The fixed foot of a welding robot carries the swivel reducer and lets the cables in. The datum is the swivel axis on the mounting face, z up, x forward.

- Below: M16 screws at (±150, ±150); 12 mm pins at (100, ±150), 14 mm high.
- Reducer: output face at z 87, 160 mm pilot, nine M10 × 30 on a 126 mm circle, screwed from below, and an 8 mm dowel at (63, 0). Its case turns: 182 mm across from z 92, with a 222 mm flange between z 113 and 137 and screw heads under that down to z 103. Old grease leaves through its bore and must be drained from outside.
- The turret turns above z 137. Its 42 mm buffer, at radius 192 and z 115 to 137 on a pin that ends at z 114, must be stopped just past ±170° from the front; the stop must stand 25 kN.
- A 52 mm cable tube passes up the axis, with a 76 mm flange below, held by four M4 on a 65 mm circle and sealed by a 52 × 2 O-ring.
- Connector plate, 210 × 108 mm, upright at x −268, centred at z 56, on six M5 at y ±98 and z 16, 56 and 96.
- Under the deck: an M4 earth screw at (−47, 0) and an M5 screw for the harness clip at (−94, 2). In the drum's top: a 6 mm pin at (0, −143), put through the turret to set its zero.
- Load: 1,200 N m overturning, 750 N m twist.
- 1,500 a year.

Nothing lifts this part in use, so weight costs no motor power, and cast iron is stiff and cheap. It is sand-cast upright with one core, which forms the cable room under the deck and the tunnel to the connector plate.

The drum is 306 mm across at the foot and 135 mm high, 2 mm below the turret. Its bore, 274 mm at the top, clears the turning case. Under the reducer the deck is milled to 18 mm, so the M10 × 30 screws reach 12 mm into the output. An O-ring groove keeps grease from those screws. A shallow sump, a well and a drilled way in a rib take old grease to a plug in the drum's side.

The stop is a lug on the box at the back, about 20 mm wide and 76 mm long. With 25 kN acting 12 mm above its root, the stress there is 300,000 / (76 × 20.7² / 6) = 55 MPa. The weak place is the box's roof, on which 67 mm of the lug's length stands. If it were 10 mm thick, like the box's walls, and had no help from the drum, it would bend by 25,000 × 17 / 2 = 212,500 N mm on each side of the lug: 212,500 / (67 × 10² / 6) = 190 MPa, too near the 200 to 250 MPa at which grey iron breaks. So the roof is thickened inward to 17 mm across the tunnel's whole width, since it bends beside the lug and not under it. If the core floats up by 1 mm in the mould, 16 mm are left, and the stress is (25,000 × 20 / 2) / (67 × 16² / 6) = 87 MPa. The foot is 344 mm square and 17.5 mm thick, spot-faced to 16 mm under the washers.

CAD program (CadQuery, mm):

```python
"""Base."""

import math
import cadquery as cq

PITCH = {3: 0.5, 4: 0.7, 5: 0.8, 6: 1.0, 8: 1.25, 10: 1.5, 12: 1.75, 16: 2.0}
TAP_DRILL = {3: 2.5, 4: 3.3, 5: 4.2, 6: 5, 8: 6.8, 10: 8.5, 12: 10.2, 16: 14}
CLEARANCE = {3: 3.4, 4: 4.5, 5: 5.5, 6: 6.6, 8: 9, 10: 11, 12: 13.5, 16: 18}
COUNTERBORE = {3: 6.5, 4: 8, 5: 10, 6: 11, 8: 15, 10: 18, 12: 20, 16: 33}
PRESS = 0.02  # of the diameter, between a ring or dowel and the seat that it is pressed or glued into
LEAD = 0.5  # lead-in chamfer of bores and shaft ends
EDGE = 0.4  # chamfer of cut edges that a hand meets, on pieces too heavy to tumble
DRAFT = 1.5  # of castings and mouldings

TRAVEL = {"J1": (-170, 170)}
RV1_HUB = 160
RV1_RING = 95  # bore of the O-ring at the output face
RV1_HUB_BOLTS = (126, 10, 18)  # circle, size, wall
RV_PILOT = 3
RV_DOWEL = (8, 16)
HUB_CORD = 3
HUB_GROOVE = (4, 2.3)
BUFFER = (42, 22)
STOP_GAP = 0.6
STOP1_R = 192
CLIP_T = 2
BASE_DOWELS = [(100, y) for y in (150, -150)]
BASE_DOWEL = (12, 30)
FOOT, FOOT_T, FOOT_R, FOOT_SEAT = 344, 17.5, 22, 16
DRUM_R, DRUM_H, DRUM_ROOM_R, DECK = 153, 135, 137, (66, 82)
BOX_BACK, BOX_W, BOX_H, BOX_WALL, BOX_FRAME = -268, 216, 112, 10, 18
BOX_ROOF = 17  # it carries the J1 stop's lug: 16, and 1 for a core that floats up
BOX_WINDOW, BOX_WINDOW_Z = (180, 80), 56
STOP_LUG = (-222, -146, 133)  # back, front, top
STOP_LUG_W = 2 * STOP1_R * math.sin(math.radians(180 - TRAVEL["J1"][1] - STOP_GAP)) - BUFFER[0]
ZERO1, ZERO1_HOLE = (0, -143), (6, 12)  # a pin drops through the turret's skirt into the drum when J1 is at zero
GEAR1_Z = 87
DECK_PAD, DECK_SPOT = 176, (152, 69)
TUBE_D = 52
TUBE_FLANGE = (76, 5)
TUBE_JOINT = cq.Plane((0, 0, DECK_SPOT[1]), (1, 0, 0), (0, 0, -1))
TUBE_SPOTS = [(65 / 2 * math.cos(a), 65 / 2 * math.sin(a)) for a in (math.radians(45 + 90 * k) for k in range(4))]
TUBE_RECESS = (57.4, 1.5)
SUMP, SUMP_WELL, DRAIN_RIB = (86, 3), (12, 14), (22, 88)  # diameter and depth below the reducer; the rib's width and top
DRAIN1 = ((10, -145, 78), 108)  # the plug's face, and the length of the way
WELL1 = (DRAIN1[0][0], DRAIN1[0][1] + DRAIN1[1], GEAR1_Z)
PANEL = cq.Plane((BOX_BACK, 0, BOX_WINDOW_Z), (0, 1, 0), (-1, 0, 0))
PANEL_T = 4.76
PANEL_SPOTS = [(u, v) for u in (-98, 98) for v in (-40, 0, 40)]
LUG_T = 1.2
DECK_EARTH = cq.Plane((-47, 0, DECK_SPOT[1]), (-1, 0, 0), (0, 0, -1))
DECK_CLIP = cq.Plane((-94, 2, 54), (1, 0, 0), (0, 0, -1))  # holds the harness before its loop
GREASE = (10, 1.0, 8)  # DIN 908 plug M10 x 1, and its thread's length
CLIP_BOSS = 18


def turn(outline, at=cq.Plane.XY()):
    """Revolves (radius, height) corners about the plane's z."""
    half = cq.Workplane(cq.Plane(at.origin, at.xDir, -at.yDir)).polyline(outline).close()
    return half.revolve(360, (0, 0, 0), (0, 1, 0))


def block(x, y, z, r, edges=None):
    """A box between two values each way, its selected edges, or with None all of them, rounded by r."""
    box = cq.Workplane(origin=(x[0], y[0], z[0])).box(x[1] - x[0], y[1] - y[0], z[1] - z[0], centered=False)
    return box.edges(edges).fillet(r)


def panel(x, y, z, r):
    """A rounded rectangle between two values each way, raised with draft."""
    flat = cq.Sketch().rect(x[1] - x[0], y[1] - y[0]).vertices().fillet(r)
    return cq.Workplane(origin=(sum(x) / 2, sum(y) / 2, z[0])).placeSketch(flat).extrude(z[1] - z[0], taper=DRAFT)


def sink(mouth, steps):
    """A stepped bore with its lead-ins: (diameter, depth) from the mouth in."""
    outline, top = [(0, 0)], 0
    for d, depth in steps:
        outline += [(d / 2 + LEAD, -top), (d / 2, -top - LEAD), (d / 2, -depth)]
        top = depth
    return turn([*outline, (0, -top)], mouth)


def tap(joint, spots, size, grip, length):
    """Tapped holes, blind with the drill's point."""
    r, core = size / 2, TAP_DRILL[size] / 2
    thread = math.ceil(length - grip + 1.5 * PITCH[size] + 0.3)
    drilled = thread + 3 * PITCH[size]
    hole = turn([(0, 0), (r, 0), (r, -thread), (core, -thread), (core, -drilled), (0, -drilled - 0.6 * core)]).val()
    return cq.Workplane(joint).pushPoints(spots).eachpoint(lambda at: hole.moved(at), True)


def dowel_hole(at, d, depth):
    return turn([(0, 0), (d / 2, 0), (d / 2, -depth), (0, -depth - 0.3 * d)], cq.Plane.XY(origin=at))


def grease_hole(at, depth):
    """A spot face, the plug's thread, and the way on to the sump's well."""
    d, pitch, length = GREASE
    core = (d - pitch) / 2
    return turn([(0, 14), (8, 14), (8, 0), (d / 2, 0), (d / 2, -length - 2), (core, -length - 2), (core, -depth), (0, -depth)], cq.Plane.XZ(origin=at))


def base_outside():
    foot = panel((-FOOT / 2, FOOT / 2), (-FOOT / 2, FOOT / 2), (0, FOOT_T), FOOT_R)
    drum = cq.Workplane().circle(DRUM_R).extrude(DRUM_H, taper=DRAFT)
    body = foot.union(drum)
    body = body.edges("%CIRCLE").filter(lambda e: e.radius() > DRUM_R - 1).fillet(6)

    low = BOX_W / 2 + 2
    high = low - BOX_H * math.tan(math.radians(DRAFT))
    back = (
        cq.Sketch()
        .polygon([(-low, 0), (low, 0), (high, BOX_H), (-high, BOX_H), (-low, 0)])
        .vertices(">Y")
        .fillet(6)
    )
    box = cq.Workplane("YZ", origin=(BOX_BACK, 0, 0)).placeSketch(back).extrude(-BOX_BACK - 60)
    lug = panel(STOP_LUG[:2], (-STOP_LUG_W / 2, STOP_LUG_W / 2), (BOX_H - 1, STOP_LUG[2]), 4)
    bowl = turn([
        (0, DECK[1] + 8), (DECK_PAD / 2, DECK[1] + 8), (DECK_PAD / 2 + 8, DECK[1]), (DRUM_ROOM_R - 9, DECK[1]),
        (DRUM_ROOM_R - 3, DECK[1] + 6), (DRUM_ROOM_R, DRUM_H), (0, DRUM_H),
    ])
    rib = panel(
        (WELL1[0] - DRAIN_RIB[0] / 2, WELL1[0] + DRAIN_RIB[0] / 2),
        (-DRUM_ROOM_R - 3, -RV1_HUB / 2 - 1),
        (DECK[1] - 1, DRAIN_RIB[1]),
        2,
    )
    return body.union(box).union(lug).cut(bowl).union(rib)


def base_room():
    """Under the deck, and the tunnel to the connector plate"""
    return (
        turn([(0, -20), (DRUM_ROOM_R + 3, -20), (DRUM_ROOM_R + 1, DECK[0] - 6), (DRUM_ROOM_R - 5, DECK[0]), (0, DECK[0])])
        .union(block((BOX_BACK + BOX_FRAME, -DRUM_R - 2), (BOX_WALL - BOX_W / 2, BOX_W / 2 - BOX_WALL), (BOX_WALL, BOX_H - BOX_ROOF), 6))
        .union(block((-DRUM_R - 10, -80), (-86, 86), (BOX_WALL + 2, DECK[0] - 2), 6, "|X"))
        .union(block(
            (BOX_BACK - 10, BOX_BACK + 30),
            (-BOX_WINDOW[0] / 2, BOX_WINDOW[0] / 2),
            (BOX_WINDOW_Z - BOX_WINDOW[1] / 2, BOX_WINDOW_Z + BOX_WINDOW[1] / 2),
            6, "|X",
        ))
        .cut(turn([(0, -14), (CLIP_BOSS / 2 + 0.5, -14), (CLIP_BOSS / 2, 0), (0, 0)], DECK_CLIP))
    )


base = base_outside().faces("<X").edges().chamfer(EDGE)
base = base.cut(base_room())

# the reducer's seat, and the spot face under the deck
base = base.cut(sink(
    cq.Plane.XY(origin=(0, 0, GEAR1_Z + RV_PILOT)),
    [(RV1_HUB, RV_PILOT), (SUMP[0], RV_PILOT + SUMP[1]), (TUBE_D, RV_PILOT + 18)],
))
base = base.cut(
    cq.Workplane(origin=(0, 0, DECK[0] - 1)).circle(DECK_SPOT[0] / 2).extrude(DECK_SPOT[1] - DECK[0] + 1)
)
pcd, size, wall = RV1_HUB_BOLTS
base = (
    base.copyWorkplane(cq.Workplane(origin=(0, 0, GEAR1_Z)))
    .polarArray(pcd / 2, -20, 360, 9)
    .hole(CLEARANCE[size], wall)
)
base = base.cut(dowel_hole((pcd / 2, 0, GEAR1_Z), RV_DOWEL[0] - PRESS, RV_DOWEL[1] / 2))

# the bolts to the floor
base = (
    base.copyWorkplane(cq.Workplane(origin=(0, 0, FOOT_SEAT + 3)))
    .rarray(300, 300, 2, 2)
    .cboreHole(CLEARANCE[16], COUNTERBORE[16], 3)
)

# for the O-ring that keeps the reducer's grease from its hub bolts
groove_r = RV1_RING / 2 + HUB_CORD
base = base.cut(
    cq.Workplane(origin=(0, 0, GEAR1_Z)).circle(groove_r).circle(groove_r - HUB_GROOVE[0]).extrude(-HUB_GROOVE[1])
)

# the sump's well and drain
base = base.copyWorkplane(cq.Workplane(origin=WELL1)).hole(*SUMP_WELL)
base = base.cut(grease_hole(*DRAIN1))

# the tube's recess, and the tapped holes
base = base.copyWorkplane(cq.Workplane(TUBE_JOINT)).hole(*TUBE_RECESS)
base = (
    base.cut(tap(TUBE_JOINT, TUBE_SPOTS, 4, TUBE_FLANGE[1], 12))
    .cut(tap(DECK_EARTH, [(0, 0)], 4, LUG_T, 6))
    .cut(tap(DECK_CLIP, [(0, 0)], 5, CLIP_T, 10))
    .cut(tap(PANEL, PANEL_SPOTS, 5, PANEL_T, 12))
)

# the dowels in the foot, and the zero pin's hole in the drum
base = base.copyWorkplane(cq.Workplane(origin=(0, 0, FOOT_T))).pushPoints(BASE_DOWELS).hole(BASE_DOWEL[0])
base = base.cut(dowel_hole((*ZERO1, DRUM_H), *ZERO1_HOLE))

result = base
```
